An 8.6 kg ring transformer, 72 mm high with a 50 mm hole, is held to a sheet-steel base by one central M8 bolt, with a steel plate on top and a 2 mm rubber ring of 40 mm bore on each face. The part wanted here stands round the bolt, between base and plate, and takes the bolt's force so that each rubber ring is pressed to 1.7 mm and the windings are never crushed. Base and plate have 9 mm holes, and 2,000 are required a year.

Everything depends on one length: the transformer's height and two squeezed rubbers, or 72 + 2 x 1.7 = 75.4 mm for a height of 72 mm. When the nut is tight, base, spacer and plate form a solid column, and the rubber keeps its set squeeze however hard the nut is pulled.

One length for all, though, would suit only transformers that are truly 72 mm high. Wound rings commonly vary by a millimetre or more, while the two rubbers are squeezed by only 0.6 mm in all: with a 75.4 mm sleeve, a transformer 71 mm high would lie 0.4 mm loose under a tight nut. So each transformer's height is measured first, and its sleeve is sawn 3.4 mm longer than that and kept with it. The model shows the sleeve for 72 mm.

A piece of stainless tube, sawn to length, is enough. No turning is needed, because its outside touches nothing. The 9 mm bore passes the bolt as freely as the holes in base and plate.

The outside is 14 mm, which gives a 2.5 mm wall and 90 mm² of section. A bolt force of 10 kN would press it with about 110 MPa. It also stays 13 mm clear of the rubber rings all round, so they can spread when squeezed.

The model, in build123d:

```python
"""Transformer sleeve."""

import math
from build123d import *

UP = (0, 0, 1)
RIGHT = (1, 0, 0)
BACK = (0, 1, 0)
ADD = Mode.ADD
CUT = Mode.SUBTRACT
TRANSFORMER = (160, 72)  # outside, nominal height; each sleeve is sawn 3.4 longer than its own transformer's measured height
GASKET_SQUEEZED = 1.7


def stand(point, way=UP):
    """The place of a piece whose own z axis points this way."""
    return Plane(origin=point, x_dir=BACK if way[0] else RIGHT, z_dir=way).location


def rods(points, way, d, length, mode=ADD, draft=0):
    """Cylinders from these points along a way; with draft they narrow as they go."""
    with Locations(*[stand(p, way) for p in points]):
        foot = (Align.CENTER, Align.CENTER, Align.MIN)
        if draft:
            Cone(d / 2, d / 2 - length * math.tan(math.radians(draft)), length, align=foot, mode=mode)
        else:
            Cylinder(d / 2, length, align=foot, mode=mode)


def holes(points, way, d, length):
    rods(points, way, d, length, CUT)


def stack(*steps):
    """A plain round body: steps of (diameter, from z, to z)."""
    for d, z0, z1 in steps:
        rods([(0, 0, z0)], UP, d, z1 - z0)


def ring(outside, bore, z0, z1):
    with BuildPart() as piece:
        stack((outside, z0, z1))
        holes([(0, 0, z0)], UP, bore, z1 - z0)
    return piece.part


SLEEVE = (14, 9, TRANSFORMER[1] + 2 * GASKET_SQUEEZED)  # outside, bore, length

result = ring(*SLEEVE[:2], 0, SLEEVE[2])
```
